Two parallel steel rods stick out sideways from a prosthetic hand's frame and carry its outer fingers. Something must hold them parallel between the little and the ring finger.

Take the larger rod as datum: 4.96 mm across, nickel-plated. The smaller is 3.96 mm, hardened, with its axis 7.8 mm away toward the palm. In use a finger pulls on one rod while its link pushes on the other, with up to 840 N at overload. The part should let those two forces cancel.

The finger hubs on either side leave 12.5 mm along the rods and turn against the part's ends. On the fingertip side, finger roots sweep past 6.1 mm from the larger rod's axis. It must slide on from the end. The area is dry, under a glove. Quantity: 200 a year.

To keep two rods parallel I need length in the bores, so the block fills the gap: 12.3 mm, with 0.1 mm of play at each end. The bores are reamed 5 and 4 mm, 0.04 mm over the rods, so it slides on and still guides.

The little finger and its link load the rods 2.35 mm beyond the block's outer end, and the frame holds them 9 mm from its inner end. So the block has to stop the rods from tilting opposite ways, with a moment at overload of 840 × (2.35 + 12.3 + 9 / 2) = 16,100 N mm. In the smaller bore, 11.7 mm long between its chamfers, the pressure then peaks at the mouths, at 6 × 16,100 / (4 × 11.7²) = 176 MPa. That is high, but half-hard C360 brass typically yields near 310 MPa, so the bore is not crushed. Brass also drills and reams cleanly at this depth, and does not gall on the rods or against the turning hubs. It is milled from bar.

Round the larger rod the body is 9.2 mm across. That leaves 1.5 mm to the sweeping finger roots. Round the smaller rod it narrows to a 3.2 mm radius, a 1.2 mm wall. Straight flanks join the two, with 3.3 mm of solid metal between the bores to carry the force across. The bore mouths are chamfered 0.3 mm for threading on.

The part in OpenSCAD (millimetres):

```openscad
// Tie block. Its two long bores keep the overhung anchor rod and knuckle shaft parallel, so that the push of the little link cancels the pull of its finger.

$fn = 96;

function polar(radius, lean) = [radius * sin(lean), radius * cos(lean)];

END_PLAY = 0.1;
LEAD_IN = 0.3;
ANCHOR_ARM = polar(7.8, 85);  // fixed end of the finger links
LITTLE_X = -39;
RING_X = -22;
SHAFT_D = 5;
LUG_W = 4.5;
ANCHOR_D = 4;
ANCHOR_EYE_R = 3.2;
SLEEVE_D = 9.2;

function between(left, right) = right - left - 2 * END_PLAY;

SLEEVE_L = between(LITTLE_X + LUG_W / 2, RING_X - LUG_W / 2);
eps = 0.01;

// through bore with a lead-in chamfer at both ends
module bore(d) {
    r = d / 2;
    mouth_r = r + LEAD_IN + eps;
    rotate_extrude()
        polygon([
            [0, -eps],
            [mouth_r, -eps],
            [r, LEAD_IN],
            [r, SLEEVE_L - LEAD_IN],
            [mouth_r, SLEEVE_L + eps],
            [0, SLEEVE_L + eps]
        ]);
}

difference() {
    // the whole body, round both rods
    linear_extrude(height = SLEEVE_L)
        hull() {
            circle(d = SLEEVE_D);
            translate(ANCHOR_ARM) circle(r = ANCHOR_EYE_R);
        }
    bore(SHAFT_D);
    translate(ANCHOR_ARM) bore(ANCHOR_D);
}
```
